Each outer wing panel of our drone unplugs for transport. We need the rib that closes its inner end: two per aircraft, 200 a year.

Coordinates are u forward from the trailing edge and w up from the chord plane, in mm. The section is NACA 3413, chord 354, inside skins of 0.5. Through the rib pass the main joiner tube, 29.9 in diameter at (205, 9), and the rear tube, 10 at (92, 6.8). A latch pin stands on its inboard face at (66, 5.6); its M5 stud goes through to a nut. A cable plug of 12 sits at (134, 6). When joined, the neighbouring panel is only 0.3 away.

At 3 g the panel lifts with 350 N, about 30 ahead of the joiner, and the two tubes share that twist. The rib is handled bare at every rigging, in rain and sun.

The twist is 350 N × 30 mm = 10.5 N m. Over the 113 mm between the tubes it becomes a couple of 93 N. In a 3 mm rib that bears on the 10 mm tube with about 3 MPa, so a light plate is enough. Foam would crush under the latch nut. I take phenolic laminate, which holds the nut's clamp and stands damp.

The outline is routed 0.6 mm inside the wing's surface, for skin and glue. The holes for both tubes and the plug are 0.2 mm over size, which leaves a 0.1 mm glue line all round. The stud's hole is 5.3 mm, close enough to place the latch pin.

Ahead of the joiner a slot of 53 x 22 mm takes out material that carries little. The rib starts 18 mm ahead of the trailing edge. It is a flat plate, so the same piece serves the other wing.

The model, in build123d:

```python
"""Root rib."""

import math
from functools import cache
from build123d import *

BOND = 0.1
SEAM = 0.3
HALF_SPAN, WING_BREAK, WING_ROOT = 1900, 690, 160
ROOT_CHORD, TIP_CHORD = 389, 274
WING_THICK = 0.13
WING_CAMBER = 0.03
TE_HALF = 0.6
SKIN = 0.5  # bonded to a core of rigid foam
SPAR, REAR_SPAR = (205, 9), (92, 6.8)
JOINER_D = 29.9
REAR_SPAR_D = 10
RIB = 3
DUCT, LEAD_WAY = (132, 5, 56, 14), (134, 6)  # cable ways through the ribs: u, w, length, height
BREAK_PLUG_D = 12
LATCH_PIN = (66, 5.6)
AILERON_HINGE = (62, 5.2)
CUT = Mode.SUBTRACT
OUTER_START = WING_BREAK + SEAM / 2


def height(u, chord, thick, camber, face):
    """The upper (1) or lower (-1) face of a NACA four-digit section, u ahead of its blunt trailing edge."""
    s = min(max(1 - u / chord, 0), 1.05)
    half = 5 * thick * (0.2969 * math.sqrt(s) - 0.126 * s - 0.3516 * s ** 2 + 0.2843 * s ** 3 - 0.1036 * s ** 4)
    mean = camber * (s * (0.8 - s) / 0.16 if s < 0.4 else (0.2 + 0.8 * s - s * s) / 0.36)
    return chord * (mean + face * half) + face * TE_HALF * s


def foil(chord, thick, camber, face, inset=0, start=0, count=24):
    """Points of one face from u = start to the nose, inset along the normal."""
    points = []
    for k in range(count):
        u = start + (chord - start) * math.sin(math.pi / 2 * k / count)
        rate = (height(u + 0.01, chord, thick, camber, face) - height(u - 0.01, chord, thick, camber, face)) / 0.02
        lean = face * inset / math.hypot(1, rate)
        points.append((u + lean * rate, height(u, chord, thick, camber, face) - lean))
    return points + [(chord - inset, 0)]


def chord_at(y):
    return ROOT_CHORD + (TIP_CHORD - ROOT_CHORD) * max(abs(y) - WING_ROOT, 0) / (HALF_SPAN - WING_ROOT)


def wing_foil(y):
    return chord_at(y), WING_THICK, WING_CAMBER


def foil_edge(points, plane):
    return Edge.make_spline([plane.from_local_coords(p) for p in points], parameters=list(range(len(points))))


def outline(upper, lower, plane=Plane.XY):
    """A closed aerofoil from the points of its two faces."""
    top, bottom = foil_edge(upper, plane), foil_edge(lower, plane)
    return Wire([top, bottom, Edge.make_line(top @ 0, bottom @ 0)])


def wing_section(y, inset=0, start=0, plane=None):
    return outline(*(foil(*wing_foil(y), face, inset, start) for face in (1, -1)), plane or Plane.XZ.offset(-y))


def rib_outline(y, thick, spar_d, start=18, light=True):
    """A rib inside the skins at station y, with its spar holes and lightening hole."""
    chord = chord_at(y + thick / 2)
    with BuildSketch() as rib:
        add(Face(wing_section(y + thick / 2, SKIN + BOND, start, Plane.XY)))
        with Locations(SPAR):
            Circle(spar_d / 2 + BOND, mode=CUT)
        with Locations(REAR_SPAR):
            Circle(REAR_SPAR_D / 2 + BOND, mode=CUT)
        nose = chord - 70 - (SPAR[0] + 26)
        if light and nose > 24:
            with Locations((SPAR[0] + 26 + nose / 2, SPAR[1])):
                SlotOverall(nose, 22, mode=CUT)
    return rib.sketch


def duct():
    with BuildSketch() as slot:
        with Locations(DUCT[:2]):
            SlotOverall(*DUCT[2:])
    return slot.sketch


def light_rib(y, spar_d, start=18, holes=(), ducted=True, lug=False):
    """Routed from laminate plate. holes: (u, w), diameter."""
    with BuildPart() as rib:
        with BuildSketch():
            add(rib_outline(y, RIB, spar_d, start))
            if lug:  # the aileron's middle hinge
                with Locations((AILERON_HINGE[0] + 7, AILERON_HINGE[1])):
                    SlotOverall(26, 12)
            if ducted:
                add(duct(), mode=CUT)
            for at, d in holes:
                with Locations(at):
                    Circle(d / 2, mode=CUT)
        extrude(amount=RIB)
    return rib.part


@cache
def make_root_rib():
    return light_rib(OUTER_START + RIB / 2, JOINER_D, ducted=False, holes=[(LATCH_PIN, 5.3), (LEAD_WAY, BREAK_PLUG_D + 2 * BOND)])


result = make_root_rib()
```
